Design the cover that closes the back of a turning wheel motor and spins with it round a fixed boss. Heights are in mm from the boss's mounting face.

- Rotor cup: mouth at 14.5, bore 54.8, outside 57.2. The cover presses in with sealant, and must come off again for repair.
- A finger of the magnet cage, bonded inside the cup, reaches down to 15.4; it narrows from 1.25 wide at its root to 1.06 at its tip, and sets the cover's angle.
- Boss: 20 diameter. The robot's bracket reaches up to 4.
- Lip seal 20 × 26 × 4, pressed in, from 6.4 to 10.4.
- Magnet ring 47.8 × 41.8 × 1.2, bonded in from 9.8, with a 1.4 wide notch inside, in line with the finger.
- Fixed circuit board: 50 diameter, its tallest parts reaching down to 11.1, all of them inside 40 diameter.
- The tyre's inner edge rests against the cover outside the cup, in a 60.4 rebate.
- In a hard side knock the cover must touch the boss first, within 0.5.
- Wet floors; 50,000 a year.

The cover must hold a press fit and a seal in the wet, so the plastic has to be stiff and take up little water: PBT with 30 % glass, injection moulded. The spigot and the seal's seat are then turned in one chucking, so that the seal runs true.

The spigot is 54.9 mm across and 2 mm long, a 0.1 mm press in the cup. A slot in it takes the finger. The flange, 59.4 mm across and 1.5 mm thick, stops on the cup's mouth and backs the tyre.

Walls are 1.3 mm, which puts the magnet ring at its height and leaves 1 mm round the board. A low rib centres the ring and a lug enters its notch.

The hub holds the seal and ends in a 0.9 mm lip with a 20.8 mm bore. The lip shields the seal from grit and lands on the boss after 0.4 mm. It starts at 5.5 mm, clear of the bracket. Two notches under the cup's edge take a blade for removal.

The model, in FreeCAD:

```python
"""Rear cover. With stock, the moulding before it is turned. Origin: the middle of the outer face, 8.5 above the boss's mounting face; the hub reaches 3 below it."""

import math
import FreeCAD as App
import Part
from FreeCAD import Vector

FACE_Z = 33
REBATE_R = 30.2
COVER_R = REBATE_R - 0.5  # leaves room for the gate's stub
STATOR_R, AIR_GAP = 25.5, 0.4
SHEETS, SHEET_T = 26, 0.35
STACK = SHEETS * SHEET_T
STACK_Z = 16.9
MAGNET_T = 1.5
MAGNET_LENGTH = 9.5
MAGNET_Z = STACK_Z + (STACK - MAGNET_LENGTH) / 2
CUP_R = 28.6
CUP_BORE_R = STATOR_R + AIR_GAP + MAGNET_T  # bored; the one seat of the cage, the magnets and the rear cover
CUP_MOUTH_Z = 14.5
CAGE_Z = MAGNET_Z + MAGNET_LENGTH
FINGER_WIDTH = 1.25
KEY_LENGTH, KEY_PLAY = 10.8, 0.1  # one long finger keys the rear cover, and so the encoder ring, to the magnets
LEAD_IN = 0.3
BOSS_D = 20
HALL_R = 22.4
RING_WIDTH = 3
RING_NOTCH = 1.4
RING_NOTCH_DEPTH = 0.6
REAR_Z = FACE_Z - 24.5
REAR_WALL, REAR_CORNER, REAR_FLANGE_T = 1.3, 3, 1.5
REAR_SPIGOT_D, REAR_SPIGOT_LENGTH = 2 * CUP_BORE_R + 0.1, 2  # turned, in one chucking with the seal's seat
PRY_WIDTH, PRY_DEPTH = 5, 0.6
SEAL_D = 26
SEAL_WIDTH = 4
SEAL_Z = 6.4
REAR_BORE_D, REAR_LIP_T = BOSS_D + 0.8, 0.9  # shields the seal, and lands on the boss before the magnets can touch
REAR_RIBS, REAR_RIB_WIDTH, REAR_RIB_HIGH = 6, 0.9, 0.5


def profile(*corners):
    """A face in the XZ plane, from corners given as (x, z) or (x, z, fillet radius)."""
    points = [Vector(c[0], 0, c[1]) for c in corners]
    bends = []
    for i, corner in enumerate(corners):
        p = points[i]
        if len(corner) == 2:
            bends.append([p])
            continue
        r = corner[2]
        u = (points[i - 1] - p).normalize()
        v = (points[(i + 1) % len(points)] - p).normalize()
        half = u.getAngle(v) / 2
        middle = p + (u + v).normalize() * (r / math.sin(half) - r)
        bends.append([p + u * (r / math.tan(half)), middle, p + v * (r / math.tan(half))])
    edges = []
    for i, bend in enumerate(bends):
        edges.append(Part.LineSegment(bends[i - 1][-1], bend[0]).toShape())
        if len(bend) == 3:
            edges.append(Part.Arc(*bend).toShape())
    return Part.Face(Part.Wire(edges))


stock = 0

bore, seal, spigot, seat = REAR_BORE_D / 2, SEAL_D / 2 - stock, REAR_SPIGOT_D / 2 + stock, CUP_MOUTH_Z - REAR_Z
top, flange, floor, lean = seat + REAR_SPIGOT_LENGTH, seat - REAR_FLANGE_T, SEAL_Z - REAR_Z, 0.1
drum, hub, hub_top, ridge = CUP_BORE_R, SEAL_D / 2 + REAR_WALL, floor + SEAL_WIDTH, HALL_R - RING_WIDTH / 2 - KEY_PLAY
inside, key = drum - REAR_WALL - lean, CAGE_Z - KEY_LENGTH - REAR_Z - 2 * KEY_PLAY

origin, axis = Vector(0, 0, 0), Vector(0, 0, 1)
rib_top = REAR_WALL + REAR_RIB_HIGH
section = profile(
    (bore, floor - REAR_LIP_T),
    (hub - lean, floor - REAR_LIP_T, 0.5),
    (hub, 0, 0.5),
    (drum - lean, 0, REAR_CORNER),
    (drum, flange, 0.5),
    (COVER_R, flange, 0.5),
    (COVER_R, seat),
    (spigot, seat),
    (spigot, top - LEAD_IN),
    (spigot - LEAD_IN, top),
    (inside + lean, top),
    (inside, REAR_WALL, REAR_CORNER - REAR_WALL),
    (ridge, REAR_WALL),  # centres the encoder ring
    (ridge, rib_top),
    (ridge - REAR_RIB_WIDTH, rib_top),
    (ridge - REAR_RIB_WIDTH, REAR_WALL),
    (hub, REAR_WALL, 0.3),
    (hub, hub_top),
    (seal + LEAD_IN, hub_top),
    (seal, hub_top - LEAD_IN),
    (seal - stock / 4, floor),
    (bore, floor),
)
cover = section.revolve(origin, axis, 360)

rib = Part.makeBox(ridge - hub, REAR_RIB_WIDTH, REAR_RIB_HIGH,
                   Vector(hub - REAR_WALL / 2, -REAR_RIB_WIDTH / 2, REAR_WALL))
ribs = [rib.rotated(origin, axis, (180 + 360 * i) / REAR_RIBS) for i in range(REAR_RIBS)]
notch_width = RING_NOTCH - KEY_PLAY
ring_key = Part.makeBox(2 * RING_NOTCH_DEPTH, notch_width, REAR_RIB_HIGH,
                        Vector(ridge - RING_NOTCH_DEPTH, -notch_width / 2, REAR_WALL))  # keys the encoder ring
cover = cover.fuse(ribs + [ring_key]).removeSplitter()

slot = Part.makeBox(4 * REAR_WALL, FINGER_WIDTH, top,
                    Vector(spigot - 2 * REAR_WALL, -FINGER_WIDTH / 2, key))  # takes the cage's long finger
pry = Part.makeBox(PRY_WIDTH, PRY_WIDTH, PRY_DEPTH,
                   Vector(CUP_R - PRY_DEPTH, -PRY_WIDTH / 2, seat - PRY_DEPTH))  # for a blade, once the tyre is off
cover = cover.cut([slot] + [pry.rotated(origin, axis, angle) for angle in (90, 270)])

result = cover.removeSplitter()
Part.show(result)
```
